This is the body of a flush distribution board, set in a wall niche of 313 × 277 × 88 mm; 60,000 are needed a year. Wall screws, masonry plates or four hollow-wall claws fix it in the wall. Measured from the middle of its mouth and back from its front face, it carries two steel strips, 10 × 92 × 2, at x ±108.5, with their backs at depth 78 and 3.5 mm thread-forming screws at z ±38.5. The rail on them reaches x ±126.5 at depth 76. Two terminal holders, 14 wide, lie at z ±85.5 with backs at depth 51.5 and screws at x ±112.5.

Four toothed forks, 3 thick and 12.4 wide, ratchet in at (±140, ±70) at depth 33. They hold the front frame, whose collar, 290 × 261 outside, reaches in to depth 17.5. Cable flanges 206.5 wide slide into both ends from the front, and cables need strain relief there. A screwdriver pushes with 100 N on rail or terminals. The body must insulate and resist flame.

Flame-retardant ABS insulates and moulds in one straight pull, so its walls and deep ribs are drafted along the depth. The body is 305 × 272 and enters the wall by 85, behind a rim that rests on the wall's face. Most walls are 2 mm.

At depth 33 the sides step in. The step gives the forks their slots, 3.3 × 11.2, outside the wiring space; the slot's ends act as pawls on the teeth. Further back, shelves carry the rail's ends, so a push on the rail does not rest on the strips alone. Bosses with 2.8 mm pilot holes take the screws.

Each holder would span 225 mm between its screws, so two ribbed forks, at x ±42, back it between the cable entries. The open ends have grooves 4 deep for the flanges, and a comb of 19 T-shaped teeth at each end holds cable ties. Ten conduit knockouts in the back tear along a groove that leaves 0.35 mm.

The model, in CadQuery:

```python
"""Wall box.

x and z count from the middle of its mouth; y starts 0.5 ahead of its front face, so each y is 0.5 more than the depth from that face.
"""

import cadquery as cq
from math import atan, cos, degrees, radians, sin, tan

WALL, RIB, MEMBRANE, DRAFT, RIB_DRAFT = 2, 1.4, 1, 1, 0.5
TEAR, TEAR_W = 0.35, 1  # skin and width of the groove along which a knockout tears
PLAY = 0.15
BARB = 0.6
SIDES = (1, -1)
MOUTH_Y, STEP_Y, TOWER_Y, STAIR_Y, SHELF_Y, FLOOR_Y, BACK_Y = 0.5, 33.5, 49.5, 68, 78.5, 85.5, 87.5
RIM_Y, SEAT_Y, BED_Y = MOUTH_Y + WALL, STEP_Y - WALL, FLOOR_Y - WALL
RIM_X, TRAY_X, WELL_X, STAIR_X, TROUGH_X, NECK_X, GAP_X = 160, 152.5, 130.5, 123, 117.5, 109.5, 103.5
RIM_Z, TRAY_Z, CHEEK_Z, WELL_Z, CHANNEL_Z, WAIST_Z = 146, 136, 122.5, 109, 92, 78.5
SHELF_Z, FOOT_Z = 53, 59
GUSSET_PITCH, SCALLOP_PITCH, SCALLOP_D = 38.5, 15.4, 10
SCALLOPS = (0.5 * SCALLOP_PITCH, 1.5 * SCALLOP_PITCH)
ARCH_Z, ARCH_Y, ARCH_W, ARCH_RIB_Z = 59.5, 41.5, 31, 76.2
RECESS_Z, RECESS_W, RECESS_NECK, RECESS_DEPTH, RECESS_Y = 59, 25, 20, 3.5, 19.5
SLEEVE_X, SLEEVE_W, SLEEVE_Y = 144, 24, 64
CLAW_X, CLAW_Z, CLAW_R, CLAW_WALL, CLAW_HOLE, CLAW_RIB_Y, CLAW_NIB = 139, 100.5, 7, 2.4, 4, 73, 3.5
FIN_X, FIN_Z = 116, 114
CORNER_RIBS = ((113, 126), (123, 122.5))
ENTRY_D, ENTRY_PITCH, ENTRY_Z, GRID_PITCH = 25.5, 28, 70, 42  # knockouts for 25 mm conduit and ribs of the back
FIXING_X, FIXING_D = 2 * GRID_PITCH, 5  # knockouts for four wall screws
COMB_Z, TOOTH_Z, TOOTH_PITCH, TEETH = 114, 120, 10, 19  # cable comb
GROOVE_Z, GROOVE_DEPTH, GROOVE_RIB = 108, 4, 2.4  # guides the cable flange
CARRIER_X, CARRIER_Y = 108.5, SHELF_Y - WALL  # level with the shelves, on which the rail's ends lie
CARRIER_T = 2
TAPPING_L = 9.5
PILOT_D = 2.8
BOSS_D = 8
HOLDER_X, HOLDER_Y, HOLDER_Z, HOLDER_W, HOLDER_H, HOLDER_SCREW_L = 112.5, 36, 85.5, 14, 16, 13
ARM = 1.5
FORK_X = 1.5 * ENTRY_PITCH
FORK_W = 22
FORK_T = 2.4
OPENING = (286, 257)
COLLAR_Y = 18
OPEN_Z = OPENING[1] / 2
CLIP_X = 140
CLIP_Z = 70
CLIP_T = 3
CLIP_NECK = 12.4
PAWL_LAND = 0.4
PAWL_ANGLE = 40

QUARTER = cq.Workplane().box(200, 200, 200, centered=False)  # space of the upper right quarter


def about(middle, size):
    return middle - size / 2, middle + size / 2


def both(half):
    return -half, half


def lean(y):
    """How far the draft has drawn a wall of the box in at depth y."""
    return (y - MOUTH_Y) * tan(radians(DRAFT))


def depth(y):
    """Workplane (x, z) at depth y, facing the room."""
    return cq.Workplane("XZ", origin=(0, y, 0))


def side_wall(x):
    """Workplane (y, z) on the box's drafted wall that is x from the middle at the mouth."""
    a = radians(DRAFT)
    return cq.Workplane(cq.Plane(origin=(x - lean(0), 0, 0), xDir=(-sin(a), cos(a), 0), normal=(cos(a), sin(a), 0)))


def block(x, y, z, draft=DRAFT):
    """Drafted block: it spans x and z at depth y[0] and narrows toward y[1]."""
    w, length, h = (abs(b - a) for a, b in (x, y, z))
    inset = length * tan(radians(draft))
    body = cq.Workplane().wedge(w, length, h, inset, inset, w - inset, h - inset)
    if y[1] < y[0]:
        body = body.rotate((0, 0, 0), (0, 0, 1), 180)
    return body.translate((sum(x) / 2, sum(y) / 2, sum(z) / 2))


def peg(x, y, z, d, draft=0):
    """Cylinder along y; with draft it narrows toward the back."""
    length = y[1] - y[0]
    start, back = cq.Vector(x, y[0], z), cq.Vector(0, 1, 0)
    if draft:
        solid = cq.Solid.makeCone(d / 2, d / 2 - length * tan(radians(draft)), length, start, back)
    else:
        solid = cq.Solid.makeCylinder(d / 2, length, start, back)
    return cq.Workplane(obj=solid)


def gusset(height, length, thickness):
    """Drafted three-cornered rib: it stands out along x and runs out along y."""
    return cq.Workplane().wedge(height, length, thickness, 0, 0.4, WALL, thickness - 0.4, centered=(False, False, True))


def tear_line(x, d):
    """Groove round a knockout; two bridges feed the disc in the mould."""
    deep = MEMBRANE - TEAR
    ring = depth(BED_Y + MEMBRANE).center(x, ENTRY_Z).circle(d / 2).circle(d / 2 - TEAR_W).extrude(deep)
    return ring.cut(depth(BED_Y + MEMBRANE).center(x, ENTRY_Z).rect(ARM, 2 * d).extrude(deep))


def box_quarter(t):
    """Upper right quarter of the box as a solid, t inside its outer skin."""
    body = block((-5, WELL_X - t), (MOUTH_Y, FLOOR_Y - t), (-5, WAIST_Z - t))
    ramp = [(SHELF_Y - t, -9), (SHELF_Y - t, SHELF_Z + t / 2), (FLOOR_Y + 1, FOOT_Z + 1.3 * t), (FLOOR_Y + 1, -9)]
    body = body.cut(cq.Workplane("YZ", origin=(GAP_X, 0, 0)).polyline(ramp).close().extrude(TRAY_X - GAP_X))
    for x, y, z in ((TRAY_X, STEP_Y, TRAY_Z), (WELL_X, TOWER_Y, WELL_Z), (STAIR_X, STAIR_Y, WELL_Z),
                    (TROUGH_X, FLOOR_Y, WAIST_Z), (NECK_X, FLOOR_Y, WELL_Z)):
        body = body.union(block((-5, x - t), (MOUTH_Y, y - t), (-5, z - t)))
    return (
        body
        .union(block((-5, WELL_X - t), (MOUTH_Y, FLOOR_Y - t), (CHANNEL_Z + t, WELL_Z - t)))
        .union(block((GAP_X - 3 + 2 * t, WELL_X - t), (MOUTH_Y, TOWER_Y - t), (WELL_Z - 3.2 + t, TRAY_Z - t)))  # corner tower
        .cut(block((TRAY_X - RECESS_DEPTH - t, RIM_X), (STEP_Y, 0), about(RECESS_Z, RECESS_W + 2 * t)))
        .intersect(QUARTER)
    )


def flange_gap(z):
    """The opening in the box's end that a cable flange closes."""
    return block(both(GAP_X), (MOUTH_Y, BED_Y), z)


def claw_guide():
    """Hood, rib, nib and lip that guide a hollow-wall claw along its screw."""
    root, inner = CLAW_X - WELL_X + CLAW_WALL, CLAW_R - CLAW_WALL
    guide = block((-1, root), (STEP_Y, BACK_Y), (inner, CLAW_R), RIB_DRAFT).intersect(QUARTER)
    guide = guide.faces("<X").wires().toPending().revolve(90, (0, 0, 0), (0, -1, 0))
    guide = guide.cut(block((-root, root), (BACK_Y, STEP_Y), (-root, 1.3), RIB_DRAFT))
    guide = guide.union(block((3.5, root), (STEP_Y, BACK_Y), (-CLAW_R, -inner), RIB_DRAFT))
    for x, y in ((CLAW_R, BACK_Y), (inner, CLAW_RIB_Y)):
        guide = guide.union(block((x, root), (STEP_Y, y), about(-1, WALL), RIB_DRAFT))
    return guide.union(block((inner, root), (STEP_Y, STEP_Y + CLAW_NIB), (-1, ARM)))


def back_ribs():
    """Square and diagonal ribs on the back, rings round its knockouts and borders on its feet"""
    edge = WELL_X - lean(FLOOR_Y) - 0.1
    height = BACK_Y - FLOOR_Y
    ribs = depth(BACK_Y)
    for x, z in (((TROUGH_X - 3, edge - 1), (FOOT_Z, WAIST_Z - 1.6)), (both(edge), (CHANNEL_Z + 1.6, WELL_Z - 1.6))):
        w, h = x[1] - x[0], z[1] - z[0]
        ribs = ribs.moveTo(sum(x) / 2, sum(z) / 2).rect(w, h).rect(w - 2 * RIB, h - 2 * RIB).extrude(height)
    ribs = ribs.rarray(GRID_PITCH, 1, 5, 1).rect(RIB, 2 * (CHANNEL_Z + WALL)).extrude(height)
    ribs = ribs.rarray(1, GUSSET_PITCH, 1, 3).rect(2 * (TROUGH_X - 3), RIB).extrude(height)
    diagonal = degrees(atan(GUSSET_PITCH / GRID_PITCH))
    for s in SIDES:
        ribs = ribs.union(
            depth(BACK_Y)
            .transformed(rotate=(0, 0, s * diagonal), offset=(GRID_PITCH, 0, 0))
            .rect(2 * GRID_PITCH / cos(radians(diagonal)), RIB)
            .extrude(height)
        )
    for i in range(3):
        ribs = ribs.moveTo(i * ENTRY_PITCH, ENTRY_Z).circle(ENTRY_D / 2 + 1.8).extrude(height)
    # under the sprue and the screws
    return ribs.pushPoints([(0, 0), (FIXING_X, ENTRY_Z), (CARRIER_X, GUSSET_PITCH)]).circle(BOSS_D / 2).extrude(height)


box = box_quarter(0)
for x, y, z in ((TRAY_X - 2, STEP_Y, 0), (WELL_X - 2, TOWER_Y, WELL_Z)):  # blends along the step and the tower
    box = (
        box.edges("|Z")
        .filter(lambda e: e.Center().x > x and abs(e.Center().y - y) < 0.1 and e.Center().z > z)
        .fillet(1.5)
    )
box = box.union(depth(RIM_Y).rect(2 * RIM_X, 2 * RIM_Z).extrude(WALL).edges("|Y").fillet(4))

# Seat for a masonry plate: a neck and a middle rib in the recess
seat = (TRAY_X - RECESS_DEPTH - 1, TRAY_X)
for s in SIDES:
    box = box.union(block(seat, (MOUTH_Y, RECESS_Y), (RECESS_Z + s * RECESS_NECK / 2, RECESS_Z + s * (RECESS_W / 2 + 1))))
box = box.union(block((seat[0], TRAY_X - 2), (MOUTH_Y, RECESS_Y), about(RECESS_Z, WALL)))

# Arched membrane in the side, which is cut out with a knife
arch_top = ARCH_W / 2 - (BACK_Y - ARCH_Y) * tan(radians(DRAFT))
arch = (
    cq.Sketch()
    .polygon([
        (ARCH_Y, ARCH_Z - arch_top),
        (BACK_Y, ARCH_Z - ARCH_W / 2),
        (BACK_Y, ARCH_Z + ARCH_W / 2),
        (ARCH_Y, ARCH_Z + arch_top),
        (ARCH_Y, ARCH_Z - arch_top),
    ])
    .vertices("<X")
    .fillet(ARCH_W / 2 - 1)
)
box = box.cut(side_wall(WELL_X - WALL + MEMBRANE).placeSketch(arch).extrude(WALL))
box = box.union(block((WELL_X - 3, WELL_X + 0.5), (STEP_Y, BACK_Y), about(ARCH_RIB_Z, WALL), RIB_DRAFT))  # rib along the arch

# Sleeve round the frame clip's prongs
box = box.union(block((SLEEVE_X - WALL, SLEEVE_X), (STEP_Y, SLEEVE_Y), about(CLIP_Z, SLEEVE_W), RIB_DRAFT))
for s in SIDES:
    box = box.union(block((STAIR_X - 3, SLEEVE_X), (STEP_Y, SLEEVE_Y), about(CLIP_Z + s * (SLEEVE_W - WALL) / 2, WALL), RIB_DRAFT))

# Gussets under the step
for z in (0, GUSSET_PITCH):
    box = box.union(gusset(TRAY_X - WELL_X + 2, SHELF_Y - STEP_Y - 1, WALL).translate((WELL_X - 3, STEP_Y, z)))

# Scallops and boss under the shelf
for z in SCALLOPS:
    box = box.union(peg(TROUGH_X, (SHELF_Y, BACK_Y), z, SCALLOP_D, DRAFT))
box = box.union(peg(TROUGH_X, (SHELF_Y, BACK_Y), GUSSET_PITCH, BOSS_D, DRAFT))

# Cheek beside the cable flange, and the fin next to it
cheek = (
    cq.Sketch()
    .polygon([
        (TOWER_Y - 1, WELL_Z - 3),
        (BACK_Y - 0.1, WELL_Z - 3),
        (BACK_Y - 0.1, CHEEK_Z - 0.5),
        (TOWER_Y - 1, CHEEK_Z + 0.5),
        (TOWER_Y - 1, WELL_Z - 3),
    ])
    .vertices(">>Y[-2]")
    .fillet(4)
)
box = box.union(side_wall(GAP_X).placeSketch(cheek).extrude(WALL))
box = box.union(block(about(FIN_X, WALL), (TOWER_Y, BACK_Y), (WELL_Z - 3, FIN_Z), RIB_DRAFT))

# Comb of T-shaped teeth for cable ties
comb = (
    depth(FLOOR_Y)
    .rect(2 * GAP_X, 2 * COMB_Z)
    .extrude(WALL)
    .center(0, (COMB_Z + TOOTH_Z) / 2)
    .rarray(TOOTH_PITCH, 1, TEETH, 1)
    .rect(3.5, TOOTH_Z - COMB_Z)
    .extrude(WALL)
    .center(0, (TOOTH_Z - COMB_Z) / 2)
    .rarray(TOOTH_PITCH, 1, TEETH, 1)
    .rect(7, 3)
    .extrude(WALL)
)
box = box.union(comb).union(back_ribs())
for x, d in (*((i * ENTRY_PITCH, ENTRY_D) for i in range(3)), (FIXING_X, FIXING_D)):
    box = box.cut(peg(x, (BED_Y + MEMBRANE, BACK_Y), ENTRY_Z, d)).cut(tear_line(x, d))

# Hollow it, open its end and groove that for the cable flange
box = box.cut(box_quarter(WALL)).cut(flange_gap((CLAW_Z, RIM_Z + 5)))
for s in SIDES:
    box = box.union(block((GAP_X - lean(BED_Y) - GROOVE_DEPTH, GAP_X), (BED_Y, STEP_Y + 0.5),
                          about(GROOVE_Z + s * (WALL + GROOVE_RIB) / 2, GROOVE_RIB), RIB_DRAFT))

# Stepped ribs that centre the frame's collar
for x, z in CORNER_RIBS:
    for y, foot in ((COLLAR_Y + 1, z), (RIM_Y, OPEN_Z + WALL)):
        box = box.union(block(about(x, WALL), (TOWER_Y - WALL, y), (foot, TRAY_Z - 1.2), RIB_DRAFT))

# Ribbed fork between two entries, and screw bosses, for bar holder and rail carrier
box = (
    box
    .union(block(about(FORK_X, FORK_T), (BED_Y, HOLDER_Y + HOLDER_H / 2), about(HOLDER_Z, FORK_W), RIB_DRAFT))
    .union(block(about(FORK_X, BOSS_D), (BED_Y, HOLDER_Y + HOLDER_H), about(HOLDER_Z, WALL), RIB_DRAFT))
    .cut(block(about(FORK_X, 2 * WALL), (HOLDER_Y, HOLDER_Y + HOLDER_H), about(HOLDER_Z, HOLDER_W + 2 * PLAY), RIB_DRAFT))
)
for x, y, z, deep in ((HOLDER_X, (HOLDER_Y + HOLDER_H, STAIR_Y - WALL), HOLDER_Z, HOLDER_SCREW_L - WALL + 1),
                      (CARRIER_X, (CARRIER_Y + CARRIER_T, BED_Y), GUSSET_PITCH, TAPPING_L - CARRIER_T + 0.5)):
    box = box.union(peg(x, y, z, BOSS_D - 0.5, -RIB_DRAFT)).cut(peg(x, (y[0], y[0] + deep), z, PILOT_D))

# Cores in the scallops, and a hole for a claw's screw
for z in SCALLOPS:
    box = box.cut(peg(TROUGH_X - 0.5, (SHELF_Y - WALL, BACK_Y - 3), z, SCALLOP_D - 3, DRAFT))
box = box.cut(peg(TROUGH_X, (SHELF_Y - WALL, BACK_Y - 1.5), GUSSET_PITCH, PILOT_D))
box = box.cut(peg(CLAW_X, (SEAT_Y, STEP_Y), CLAW_Z, CLAW_HOLE))

# Funnelled slot: its two ends are the pawls of the frame clip
slot_x, slot_z = about(CLIP_X, CLIP_T + 2 * PLAY), about(CLIP_Z, CLIP_NECK - 2 * BARB)
box = box.cut(block(slot_x, (SEAT_Y, STEP_Y), slot_z, 0))
box = box.cut(block(slot_x, (STEP_Y - PAWL_LAND, SEAT_Y), slot_z, -PAWL_ANGLE))

box = box.intersect(QUARTER)
for plane in ("YZ", "XY"):
    box = box.union(box.mirror(plane))

# The claws all turn clockwise, so their guides are turned, not mirrored
for s in SIDES:
    guide = claw_guide().translate((-CLAW_X, 0, s * CLAW_Z))
    box = box.union(guide).union(guide.rotate((0, 0, 0), (0, 1, 0), 180))

result = box
```
